Four of these contacts in every meter socket grip the meter's blades: 80,000 a year. Datum: the terminal's front face and its M6 bolt axis, in mm.

- Blade: 19 high, 2.4 thick, upright, entering from the front, slightly off line at times.
- 200 A continuous, with less than 1 W lost in the contact.
- 450 N along the blade, in or out.
- The terminal is tinned aluminium. It has holes, 3.1 across and 2 deep, 7 above and 7 below the bolt.
- Inside the contact, on the same bolt, go a steel spring clip (14 wide, 18 high at its foot) and a 10 square nut. The clip's arms press the contact faces together from behind.
- The front must stay within 35 of the terminal.
- It must not turn on its bolt, and must recover after the meter is pulled.

Low loss rules out spring bronze, so the contact is half-hard copper and leaves part of the springing to the steel clip. It is pierced and cut from 1.5 x 20 mm strip, folded on a multi-slide and tinned to suit the aluminium.

It is a U, 32.5 mm high, whose legs turn back inward. Each leg carries 100 A through 30 mm² over about 48 mm, which makes 0.55 W for the pair.

The turned-in ends form a mouth that narrows from about 4 mm to two parallel leaves 1.6 mm apart. A blade spreads each leaf 0.4 mm. The 20 mm width covers its 19 mm.

The legs stand 14.4 mm apart inside at the foot, just clear of the clip. A 450 N pull enters at the blade's faces, 6.7 mm inside the legs, and bends each leg at its foot: 225 x 6.7 / 7.5 = 201 MPa. The spreading by the blade bends it the same way: the copper's share of the grip, about 47 N some 12 mm above the foot, adds 47 x 12 / 7.5 = 75 MPa. Half-hard copper yields at about 200 to 250 MPa, so at 276 MPa a pull this hard can leave the contact open: as drawn, it misses the 450 N. A clean blade slips sooner: with about 105 N on each leaf and friction of 0.3 to 0.5, at 63 to 105 N. A stuck one may not. The strip must therefore change to copper-chromium-zirconium, aged to yield at 350 MPa or more, with at least 75% of copper's conductivity. The loss rises to 0.55 / 0.75 = 0.73 W, still under 1 W. Its tight folds are to be tried first.

Two 3 mm pips under the foot drop into the terminal's holes and keep it upright. Grip and recovery are to be tested, recovery also after a 450 N pull.

CAD program (build123d, mm):

```python
"""Jaw."""

from math import cos, radians, sin, tan
from build123d import *

T = 1.5
PIP_D = 3
PIP_H = 0.8
JAW_T, JAW_R, JAW_B, JAW_H, JAW_LEAN = 1.5, 1.5, 20, 32.5, 1.5
CROWN_AT, MOUTH_ANGLE = 5, 10
JAW_GAP, LEAF_L = 1.6, 8  # the blade spreads each leaf 0.4 against about 105 N
JAW_PIP_AT = 7
M6_CLEAR = 6.6
JAW_RISE = JAW_H - 2 * (JAW_T + JAW_R)
JAW_FOOT = CROWN_AT + JAW_RISE * tan(radians(JAW_LEAN))
JAW_RUN = [  # each bend and the straight after it: leg, mouth, leaf
    (90 + JAW_LEAN, JAW_RISE / cos(radians(JAW_LEAN))),
    (180 - JAW_LEAN - MOUTH_ANGLE, (CROWN_AT - JAW_R - JAW_T - JAW_GAP / 2) / sin(radians(MOUTH_ANGLE))),
    (MOUTH_ANGLE, LEAF_L)]
UP = (Align.CENTER, Align.CENTER, Align.MIN)
FLIP = Rot(180, 0, 0)


def clip(foot, run, width, t, r):
    """A U of strip: a flat foot, then bends and straights by turns."""
    with BuildSketch(Plane.XZ) as section:
        with BuildLine():
            straight = Line((0, t / 2), (foot, t / 2))
            for turn, length in run:
                arc = JernArc(straight @ 1, straight % 1, r + t / 2, turn)
                straight = Line(arc @ 1, arc @ 1 + (arc % 1) * length)
        trace(line_width=t)
        mirror(about=Plane.YZ)
    extrude(section.sketch, width / 2, both=True)


def half_shear(place, d, height):
    with Locations(place):
        Cylinder(d / 2, height, align=UP)
    with Locations(place * Pos(0, 0, -T)):
        Cylinder(d / 2, height, align=UP, mode=Mode.SUBTRACT)


with BuildPart() as jaw:
    clip(JAW_FOOT, JAW_RUN, JAW_B, JAW_T, JAW_R)
    Hole(M6_CLEAR / 2, JAW_T)
    for y in (-JAW_PIP_AT, JAW_PIP_AT):
        half_shear(Pos(0, y) * FLIP, PIP_D, PIP_H)

result = jaw.part
```
